The front of a fire nozzle needs a guard that takes knocks against door frames, gives a wet glove a hold and breaks the edge of the spray into fog. It goes over a metal sleeve, 64 mm outside, that slides to and fro to shape the jet. Measured back from the sleeve's front end, two M3 threads face outward on opposite sides at 21 mm, and the front of an upright lug lies at 48 mm. A rod beside the sleeve leaves 48 mm of radius free. The sleeve's mouth is 60 mm wide at its front end, and the spray leaving it must not be blocked. Water cools the part while the jet runs. Twenty a year are needed.

Thirty small teeth and ten grip pockets would be slow to mill, and 20 a year don't pay for a mould. Printed in PA12 powder, they need no tooling, and the nylon takes knocks.

The ring is 82 mm across, 7 mm inside the rod, and starts 47 mm behind the sleeve's end, just clear of the lug. Its bore is 0.6 mm wider than the sleeve, to slip on. A small lip hooks over the sleeve's front, so a frontal knock goes into metal and not into the screws.

The pockets are 4 mm deep and leave 4.7 mm of wall. The two M3 screws sit in opposite pockets, out of the way of hands and door frames. The teeth stand outside a 62 mm circle, clear of the 60 mm mouth, and reach 9 mm past the sleeve. PA12 softens in fire heat, so the part depends on running water.

CAD program (build123d, mm):

```python
"""Bumper. z runs forward along the nozzle, and the sleeve's front end lies at z = 266."""

import math
from build123d import *

UP = (0, 0, 1)
LEFT = (1, 0, 0)
BACK = (0, 1, 0)
BASE = (Align.CENTER, Align.CENTER, Align.MIN)
CLEAR = {3: 3.4, 4: 4.5, 5: 5.5, 6: 6.6, 8: 9, 10: 11, 12: 13.5, 16: 17.5}
SLEEVE_N = (181, 266)
SLEEVE_D = 64
BUMPER_N, BUMPER_D, FOG_TEETH = (219, 270), 82, 30


def polar(r, angle):
    return r * math.cos(math.radians(angle)), r * math.sin(math.radians(angle))


def frame(origin, z=UP, x=None):
    """A place whose z axis points along z."""
    return Location(Plane(origin, x or (BACK if abs(z[0]) > 0.9 else LEFT), z))


def half_section(*corners):
    """Half a turned piece, from corners (radius, z) or (radius, z, chamfer)."""
    points = []
    for k, (r, z, *size) in enumerate(corners):
        here = Vector(r, z)
        beside = [Vector(*corners[(k + step) % len(corners)][:2]) for step in (-1, 1)]
        points += [here + (other - here).normalized() * size[0] for other in beside] if size else [here]
    with BuildSketch(Plane.XZ) as sketch:
        Polygon(*[(p.X, p.Y) for p in points], align=None)
    return sketch.sketch


def cut_holes(places, *profile):
    """Cuts a hole of this half section, which runs down from z = 0, at each place."""
    with BuildPart() as tool:
        revolve(half_section((0, 0), *profile), Axis.Z)
    with Locations(*places):
        add(tool.part, mode=Mode.SUBTRACT)


def bore(places, d, depth):
    cut_holes(places, (d / 2, 0), (d / 2, -depth), (0, -depth))


def clearance(places, size, depth):
    bore(places, CLEAR[size], depth)


BUMPER_SCREWS = [frame((*polar(BUMPER_D / 2 - 4, angle), BUMPER_N[0] + 26), (*polar(1, angle), 0), UP) for angle in (108, 288)]  # in two grip pockets

(low, high), r = BUMPER_N, BUMPER_D / 2
with BuildPart() as bumper:
    revolve(half_section((SLEEVE_D / 2 + 0.3, low), (r - 5, low, 1), (r, low + 22), (r, high, 2), (r - 6, high), (SLEEVE_D / 2 - 1.5, SLEEVE_N[1] + 1), (SLEEVE_D / 2 - 1.5, SLEEVE_N[1]),
                         (SLEEVE_D / 2 + 0.3, SLEEVE_N[1])), Axis.Z)
    with Locations((0, 0, low + 24)), PolarLocations(r, 10):
        Box(8, 13, 28, mode=Mode.SUBTRACT)  # grip pockets
    with Locations((0, 0, SLEEVE_N[1] + 0.5)), PolarLocations(r - 6.5, FOG_TEETH):
        Box(7, 3.2, 8.5, align=BASE)  # fog teeth
    clearance(BUMPER_SCREWS, 3, 6)

result = bumper.part
```
